Wanted: the end fitting that joins a drone's tubular leg to a forked bracket on its body. 200 a year, two per craft.

Datum: the tube's upper end on its axis; z along the leg, x outboard, in mm.
- The tube is glass fibre, 15 outside and 13 inside. A 4 mm cable hole at z -24 must stay open.
- The fork's slot is 7.1 wide across y. Two shoulder screws, 2.98 in diameter, cross it along y at x -1.2, z 7.5 and 14.3.
- The fork's lower corner is at x 1, z 3.2. The body's underside crosses the axis at z 22.4.
- Legs must interchange between craft without fitting work.
- In a hard landing the fitting carries 4.8 N m at the lower screw, bending about y.
- Drilling more holes in the tube is not allowed.

With no more holes allowed in the tube, the fitting is bonded on. A cup 17.8 mm across covers the last 15 mm, with 0.1 mm all round for adhesive, and ends well above the cable hole. Gripping the outside also keeps the fibre from splitting.

The cup's 3 mm floor stays just below the fork's corner. Above it an 11 mm neck, 16 long, is milled to a tongue 7 mm thick for the 7.1 mm slot.

The screws are 6.8 mm apart, so each takes about 4,800/6.8 = 700 N. At the lower hole the tongue sees about 50 MPa, far below the yield of aluminium 6061-T6.

Both holes are reamed to 3 mm in a jig and lie within 0.02 mm, which lets any leg go on any bracket.

Cup and neck are round, so turning gives the form. Milling the flats and drilling follow, then black anodising. The two reamed holes are plugged for that: the film would narrow them by about 0.01 mm, half of the 0.02 mm play that the screws need if any leg is to go on any bracket.

CAD program (CadQuery, mm):

```python
"""Leg socket. z = 0 is the cup's mouth, 15 below the tube's upper end; SOCKET_START and CROSS_BOLTS are heights up the leg from the axis of the skid at its foot."""

import cadquery as cq

LEG_D = 15
SOCKET_START, SOCKET_D, SOCKET_L, SOCKET_DEEP, NECK_D, NECK_L, TONGUE_T = 173, 17.8, 18, 15, 11, 16, 7
CROSS_BOLTS, CROSS_INBOARD = (195.5, 202.3), 1.2
CROSS_HOLE = 3


def turned(profile):
    """A profile of (radius, length) points, revolved about z."""
    return cq.Workplane("XZ").polyline(profile).close().revolve(360, (0, 0, 0), (0, 1, 0))


SOCKET_BORE = LEG_D + 0.2
SOCKET_OUTSIDE = [(SOCKET_D / 2 - 0.4, 0), (SOCKET_D / 2, 0.4), (SOCKET_D / 2, SOCKET_L - 1.5), (SOCKET_D / 2 - 1.5, SOCKET_L), (NECK_D / 2, SOCKET_L),
                  (NECK_D / 2, SOCKET_L + NECK_L - 1), (NECK_D / 2 - 1, SOCKET_L + NECK_L)]
SOCKET_INSIDE = [(SOCKET_BORE / 2, SOCKET_DEEP), (SOCKET_BORE / 2, 0.4), (SOCKET_BORE / 2 + 0.4, 0)]

tongue_sides = (
    cq.Workplane("XY")
    .workplane(offset=SOCKET_L)
    .rarray(1, TONGUE_T + NECK_D, 1, 2)
    .rect(SOCKET_D, NECK_D)
    .extrude(NECK_L)
)
cross_holes = (
    cq.Workplane("XZ")
    .pushPoints([(-CROSS_INBOARD, up - SOCKET_START) for up in CROSS_BOLTS])
    .circle(CROSS_HOLE / 2)
    .extrude(NECK_D, both=True)
)

socket = (
    turned(SOCKET_OUTSIDE + [(0, SOCKET_L + NECK_L), (0, SOCKET_DEEP)] + SOCKET_INSIDE)
    .cut(tongue_sides)
    .cut(cross_holes)
)

result = socket
```
